Rear half of a car-charging plug's handle, split on its middle plane. Datum: x along the nose from its shoulder, y up.

- Nose: neck 41 mm across, between a flange ending at x 4 and a collar starting at x 7. Two lugs on the neck, 2.6 mm wide and reaching y ±22.2, keep it from turning.
- Lead: 20 mm, on an axis from (70, 0) sloping down 30°. It is pulled with 100 N.
- Front half: 5.4 mm spigots, 1.4 high, piloted for 2.9 × 13 screws, at (16, 21.7), (31, −19), (57, −19), (100.6, −0.9), (150, −29.4), (135, −55.4). A lip 1.1 mm thick and 1.2 high, centred 1.85 in from the surface, follows its lower seam and the upper one behind the lever.
- Latch lever: 11 mm wide, on a 4 × 20 mm pin at (39, 28) that takes 100 N. Its spring, 6 mm across, stands at (75, 9).
- Switch under the lever: two 2.2 mm posts at (55.85, 15.5) and (64.15, 15.5). Its place relative to the pin matters. The back of its board is 4.3 mm behind the split, held by a 2.2 × 6.5 screw at (49, 15.5). Its plunger rises at x 63 through a rubber boot with a 7.5 mm neck, 2 mm high from y 20.
- Tail cap: 2 mm thick, over the handle's end from 97 mm along the lead's axis, with a 2.2 × 6.5 screw from behind at 103.5 mm.
- Rain enters round the lever. It must stay off the wires and run out.
- Flame-retardant, dropped often, 20,000 a year.

Drops and the flame rating lead to polycarbonate V0, moulded as a 2.5 mm shell that parts on the middle plane.

The front wall is 2.6 mm thick and sits in the nose's 3 mm groove, so the nose needs no screws. Three ribs grip the lead. Their bore is 0.7 mm shallow, and with an equal front half the lead is squeezed to 18.6 mm.

Six counterbored bosses seat the screw heads 4 mm from the split. The spigots reach 1.4 mm back, which leaves 13 − (4 − 1.4) = 10.4 mm of a 13 mm screw for the front half. Recesses take the spigots.

A boss carries the pin over 4.1 mm: 50 / (4 × 4.1) = 3 MPa. The holes for the switch's posts are in this same piece, so one mould fixes their distance from the pin.

A 2 mm floor separates the lever's channel from the wires. Its two halves only butt at the split, where rain would seep through onto the wires, so a 1 mm bead of neutral-cure silicone, of a grade made for polycarbonate, is laid along the floor's edge just before the front half goes on. It runs from the front wall to the boot's neck, on from the neck's other side to the handle's upper wall, and about 10 mm down the seam there to the start of the lip. What squeezes into the channel is wiped off before the lever goes in, because the pressed lever comes down on this floor. A 3 mm cross hole drains the channel, and slits 0.4 mm deep in the lower seam drain the handle.

The part in FreeCAD (millimetres):

```python
"""Handle back."""

import FreeCAD as App
import Part
from FreeCAD import Vector
from math import radians, tan

CABLE = 20
BITE = 0.7
BARREL, CREST, SHELL = 25.7, 34.4, 2.5
FLANGE = 4
NECK_D = 41
KEEL, KEEL_W, KEEL_L = 28.7, 8, 28
GRIP = App.Placement(Vector(70, 0, 0), App.Rotation(Vector(0, 0, 1), -30))
CAP_FROM, SPIGOT_END, CAP_END, CAP_WALL = 97, 107.5, 114, 2
HEAD_ROWS = [*(((x, -BARREL), (x, CREST), BARREL, 1) for x in (2, 14, 26, 38, 48)),  # lower edge, upper edge, half width, share of the crested section
             ((56.5, -25.6), (57.5, 34.2), 25.4, 1), ((63.5, -24.2), (67, 30.8), 23, 0.75), ((69.5, -22.8), (77.5, 23), 19.8, 0.35), ((75.5, -23.6), (88.5, 14.2), 18.3, 0.1)]
GRIP_ROWS = [(24, -18, 21, 18), (38, -20, 21, 18.2), (52, -22.5, 21, 18.5), (67, -23.8, 21, 18.7), (82, -24, 21, 18.7), (CAP_FROM + 1, -23.7, 21, 18.5)]  # along, lower, upper, half width
CAP_ROWS = [(CAP_FROM + 0.1, -23.7, 21, 18.5), (108.5, -22.7, 20.7, 18.1), (CAP_END, -17, 19.5, 16.8)]
CRESTED = [(0, 0), (.031, .375), (.125, .707), (.267, .927), (.428, 1), (.588, .927), (.73, .72), (.84, .53), (.93, .44), (.985, .26), (1, 0)]  # shares of height and half width
OVAL = [(0, 0), (.024, .38), (.1, .7), (.24, .92), (.42, 1), (.6, .99), (.75, .92), (.865, .77), (.945, .55), (.987, .29), (1, 0)]
CLAMP_AT = 84
CAP_SCREW = 103.5
SHELL_SEAT = 4
PIN_SEAT = 10
LABEL = (23, -2.5)
SHELL_SCREWS = [(16, 21.7), (31, -19), (57, -19)] + [tuple(GRIP.multVec(Vector(*p, 0)))[:2] for p in ((27, 14.5), (CLAMP_AT, 14.5), (CLAMP_AT, -15.5))]  # from behind
PIVOT = (39, 28)
PIN = 4
LEVER_W = 11
LEVER_LOW, FLOOR, CHANNEL_END, BUTTON_END, DRAIN = 27.5, 22, 9, 85, (85.7, 11)
SPRING_AT = (75, CHANNEL_END)
SPRING_D = 6
PLUNGER = (63, 26.7)
SWITCH_X = PLUNGER[0] - 3
SWITCH_Y = 15.5
SWITCH_Z = -4.3
SWITCH_SCREW, SWITCH_POSTS = (49, SWITCH_Y), [(SWITCH_X + s * 4.15, SWITCH_Y) for s in (-1, 1)]
AXIAL = App.Rotation(Vector(0, 1, 0), 90)  # lays a round piece's z along the plug's x


def pegs(spots, d, tip, root, draft=0.6, on=App.Placement()):
    """Drafted bosses or cored holes: d across at the tip, wider toward the root."""
    radii = (d / 2 + abs(tip - root) * tan(radians(draft)), d / 2)
    if root > tip:
        radii = radii[::-1]
    return [Part.makeCone(radii[0], radii[1], abs(tip - root), Vector(x, y, min(tip, root))).transformed(on.toMatrix())
            for x, y in spots]


def pads(spots, length, width, tip, root, draft=0.7, on=App.Placement()):
    """Drafted ribs, lugs or pockets: length by width at the tip, wider toward the root."""
    more = 2 * abs(tip - root) * tan(radians(draft))
    wires = []
    for m, z in ((more, root), (0, tip)):
        a, b = (length + m) / 2, (width + m) / 2
        wires.append(Part.makePolygon([Vector(-a, -b, z), Vector(a, -b, z), Vector(a, b, z), Vector(-a, b, z), Vector(-a, -b, z)]))
    pad = Part.makeLoft(wires, True, True)
    return [pad.transformed((on * App.Placement(Vector(x, y, 0), App.Rotation())).toMatrix()) for x, y in spots]


def drafted(outline, height, taper):
    """A counterclockwise outline drawn up from the parting, moved in by the taper on its way."""
    inset = height * tan(radians(taper))
    foot = [Vector(x, y, 0) for x, y in outline]
    ways = [(b - a).normalize() for a, b in zip(foot, foot[1:] + foot[:1])]
    normals = [Vector(-w.y, w.x, 0) for w in ways]
    top = [p + (m + n) * (inset / (1 + m.dot(n))) + Vector(0, 0, height)
           for p, m, n in zip(foot, normals[-1:] + normals[:-1], normals)]
    return Part.makeLoft([Part.makePolygon(points + points[:1]) for points in (foot, top)], True, True)


def bore(radius, length, start, on=App.Placement()):
    """A cylinder along x from its start."""
    return Part.makeCylinder(radius, length).transformed((on * App.Placement(start, AXIAL)).toMatrix())


def spline(points, ends, at):
    """The cubic spline that passes the points at the given parameters, with the given derivatives at its ends."""
    steps = [b - a for a, b in zip(at, at[1:])]
    slopes = [ends[0]] + [Vector() for _ in points[2:]] + [ends[1]]
    for _ in range(60):  # settles on continuous curvature
        for k in range(1, len(points) - 1):
            h, g = steps[k - 1], steps[k]
            chords = (points[k] - points[k - 1]) * (g / h) + (points[k + 1] - points[k]) * (h / g)
            slopes[k] = (chords * 3 - slopes[k - 1] * g - slopes[k + 1] * h) * (0.5 / (g + h))
    ahead = [p + m * (h / 3) for p, m, h in zip(points, slopes, steps)]
    behind = [p - m * (h / 3) for p, m, h in zip(points[1:], slopes[1:], steps)]
    inner = [b + (b - a) * (g / h) for a, b, h, g in zip(ahead, behind, steps, steps[1:])]
    curve = Part.BSplineCurve()
    curve.buildFromPolesMultsKnots([points[0], ahead[0], *inner, behind[-1], points[-1]],
                                   [4] + [1] * (len(points) - 2) + [4], at, False, 3)
    return curve


def half_section(low, high, half, crested, inset):
    """The handle's section in front of the parting, from its lower to its upper edge, moved in by inset."""
    rise = high - low
    shares = [Vector(*a, 0) * crested + Vector(*b, 0) * (1 - crested) for a, b in zip(CRESTED, OVAL)]
    points = [low + rise * s.x + Vector(0, 0, half * s.y) for s in shares]
    up = Vector(rise).normalize()
    side = up.cross(Vector(0, 0, 1))
    ways = [Vector(0, 0, 1), *((b - a).normalize() for a, b in zip(points, points[2:])), Vector(0, 0, -1)]
    points = [p + w.cross(side) * inset for p, w in zip(points, ways)]
    ends = [(w + up * 0.04) * ((a - b).Length / step) for w, a, b, step in ((ways[0], *points[:2], 1), (ways[-1], *points[-2:], 0.7))]
    curve = spline(points, ends, [0.0, 1.0, 2.0, 3.0, 4.0, 5.0, 6.0, 6.9, 7.6, 8.2, 8.9])
    return Part.Wire([curve.toShape(), Part.makeLine(points[-1], points[0])])


def grip_row(along, low, high, half):
    return GRIP.multVec(Vector(along, low, 0)), GRIP.multVec(Vector(along, high, 0)), half, 0


def handle_rows():
    """The rows of head and grip, with a faired row between each two."""
    rows = [(Vector(*a, 0), Vector(*b, 0), w, c) for a, b, w, c in HEAD_ROWS] + [grip_row(*r) for r in GRIP_ROWS]
    past = [[p * 2 - q for p, q in zip(*pair)] for pair in (rows[:2], rows[:-3:-1])]
    long = [past[0], *rows, past[1]]
    between = [[((b + c) * 9 - a - d) * (1 / 16) for a, b, c, d in zip(*long[k:k + 4])] for k in range(len(rows) - 1)]
    return [r for pair in zip(rows, between) for r in pair] + rows[-1:]


def across(frame, x, side, lean):
    """The room on one side of a plane across the handle, which leans by the draft."""
    room = Part.makeBox(400, 400, 400, Vector(-200, -200, 0))
    place = frame * App.Placement(Vector(x, 0, 0), App.Rotation(Vector(0, 1, 0), 90 * side + lean))
    return room.transformed(place.toMatrix())


def half_loft(sections):
    """A smooth solid through half sections, closed by a true plane at the parting."""
    faces = Part.makeLoft(sections, True, False, False, 8).Faces
    faces.sort(key=lambda f: f.BoundBox.ZMax)
    rim = [e.Curve.toShape(e.FirstParameter, e.LastParameter) for e in faces[0].Edges]
    parting = Part.Face(Part.Wire(Part.sortEdges(rim)[0]))
    return Part.makeSolid(Part.makeShell([parting] + faces[1:]))


def handle_form(inset, ends=0):
    """Half the handle with the cap's spigot, moved in by inset, and by ends at its end walls."""
    rows = [(CAP_FROM - 6, *CAP_ROWS[0][1:]), CAP_ROWS[1]]
    spigot = half_loft([half_section(*grip_row(*r), CAP_WALL + 0.1 + inset * 0.8) for r in rows])
    spigot = spigot.common(across(GRIP, SPIGOT_END - ends, -1, -0.7))
    form = half_loft([half_section(*r, inset) for r in handle_rows()])
    form = form.common(across(App.Placement(), FLANGE + 0.05 + ends, 1, 0.7))
    form = form.common(across(GRIP, CAP_FROM - ends, -1, -0.7))
    return form.fuse(spigot).removeSplitter()


def lever_slot():
    outline = [(0, LEVER_LOW), (62, LEVER_LOW), (71, FLOOR + 0.5), (78, CHANNEL_END + 3), (BUTTON_END + 1, CHANNEL_END + 3), (BUTTON_END + 1, 40), (0, 40)]
    return drafted(outline, LEVER_W / 2 + 0.4, 0.7)


def lap(inset, width, rise):
    """Strips along the lower and the upper seam, for the lip and its rebate."""
    rows = [(low, high, (high - low).normalize()) for low, high, *_ in handle_rows()[1:-1]]
    strips = []
    for edge in ([(low, up) for low, _, up in rows], [(high, up * -1) for _, high, up in rows if high.x > BUTTON_END + 20]):
        sections = []
        for z, half in ((-rise / 5, width / 2), (rise, width / 2 - 0.05)):
            a, b = Part.BSplineCurve(), Part.BSplineCurve()
            for curve, s in ((a, -1), (b, 1)):
                curve.interpolate([p + inward * (inset + s * half) + Vector(0, 0, z) for p, inward in edge])
            sections.append(Part.Wire([a.toShape(), Part.makeLine(a.EndPoint, b.EndPoint),
                                       b.toShape(), Part.makeLine(b.StartPoint, a.StartPoint)]))
        strips.append(Part.makeLoft(sections, True, True))
    return strips


def weep_holes():
    """Slits in the lower seam, too narrow for a 1 mm probe, at the low points of head and grip"""
    return pads([(43, -24.5)], 6, 5, 0.4, -1.5) + pads([(CLAMP_AT - 7, -22.7)], 6, 5, 0.4, -1.5, on=GRIP)


def handle_shell():
    """What both halves share, drawn in front of the parting."""
    x, y = SPRING_AT
    floor = drafted([(5, 23.5), (24, 23.5), (32, FLOOR - 2), (x - 7, FLOOR - 2), (x - 7, y - 2), (99, y - 2), (99, y), (x - 5, y), (x - 5, FLOOR), (32.3, FLOOR), (24.3, 25.5), (5, 25.5)],
                    BARREL, -0.5)  # floor of the lever's channel, sealed at the parting with silicone
    inside = floor.multiFuse([
        *pads([(x + s * 2.4, y + 1.5) for s in (-1, 1)], 1.2, 5, SPRING_D / 2 - 0.2, BARREL),  # ribs that seat the spring
        *pegs([PIVOT], 8, LEVER_W / 2 + 0.4, 16),
        *pads([(CLAMP_AT + s, 0) for s in (-3.2, 0, 3.2)], 1.2, 50, 0, BARREL, on=GRIP),  # ribs that clamp the cable
    ])
    inside = inside.common(handle_form(SHELL / 2))

    keel = drafted([(FLANGE + 0.2, -KEEL), (KEEL_L - 2, -KEEL), (KEEL_L + 2, 1.5 - BARREL), (FLANGE + 0.2, 1.5 - BARREL)], KEEL_W / 2, 5)
    shell = handle_form(0).fuse(keel).removeSplitter()
    shell = shell.cut(handle_form(SHELL, 2.6))
    shell = shell.fuse(inside).removeSplitter()

    # recess for the rating label
    recess = pads([LABEL], 32, 17, 20, 30, draft=3)[0].cut(bore(BARREL - 0.6, 100, Vector(-50, 0, 0)))
    shell = shell.cut([
        lever_slot(),
        Part.makeCylinder(3.6, 3, Vector(PLUNGER[0], FLOOR - 2.5, -0.05), Vector(0, 1, 0)),  # squeezes the plunger's boot
        bore(NECK_D / 2 + 0.2, 4.5, Vector(FLANGE - 1, 0, -0.1)),
        *pads([(FLANGE + 1.25, s * 21) for s in (-1, 1)], 4.5, 3, 1.45, 0),  # notches for the nose's lugs
        bore(CABLE / 2, 9, Vector(CLAMP_AT - 4.5, 0, -BITE), GRIP),
        bore(CABLE / 2 + 0.8, 5, Vector(SPIGOT_END - 3.5, 0, -0.3), GRIP),
        *pegs([PIVOT], PIN + 0.1, LEVER_W / 2, PIN_SEAT),
        *pegs([PIVOT], 5.6, PIN_SEAT, 18, 2),
        *pegs([DRAIN], 3, 0.5, 18),
        recess,
    ])
    return shell.removeSplitter()


bosses = pegs(SHELL_SCREWS, 8.6, 0, BARREL)
bosses += pegs([SWITCH_SCREW, *SWITCH_POSTS], 5, -SWITCH_Z, BARREL)
bosses += pegs([(CAP_SCREW, 0)], 5.5, CABLE / 2 + 0.6, BARREL, on=GRIP)
bosses = bosses[0].multiFuse(bosses[1:]).common(handle_form(SHELL / 2))

shell = handle_shell().fuse(bosses).removeSplitter()
shell = shell.cut(lap(1.95, 1.6, 1.4))
shell = shell.cut([
    *weep_holes(),
    *pegs(SHELL_SCREWS, 5.9, SHELL_SEAT, BARREL),
    *pegs(SHELL_SCREWS, 5.6, 1.4, 0),
    *pegs(SHELL_SCREWS, 3.2, SHELL_SEAT, 0),
    *pegs([SWITCH_SCREW], 1.65, 13, -SWITCH_Z),
    *pegs(SWITCH_POSTS, 2.2, 9, -SWITCH_Z),  # locate the switch in the piece that carries the pivot
    *pegs([(CAP_SCREW, 0)], 1.65, CABLE / 2, 18, on=GRIP),
])

result = shell.removeSplitter().mirror(Vector(0, 0, 0), Vector(0, 0, 1))
Part.show(result)
```
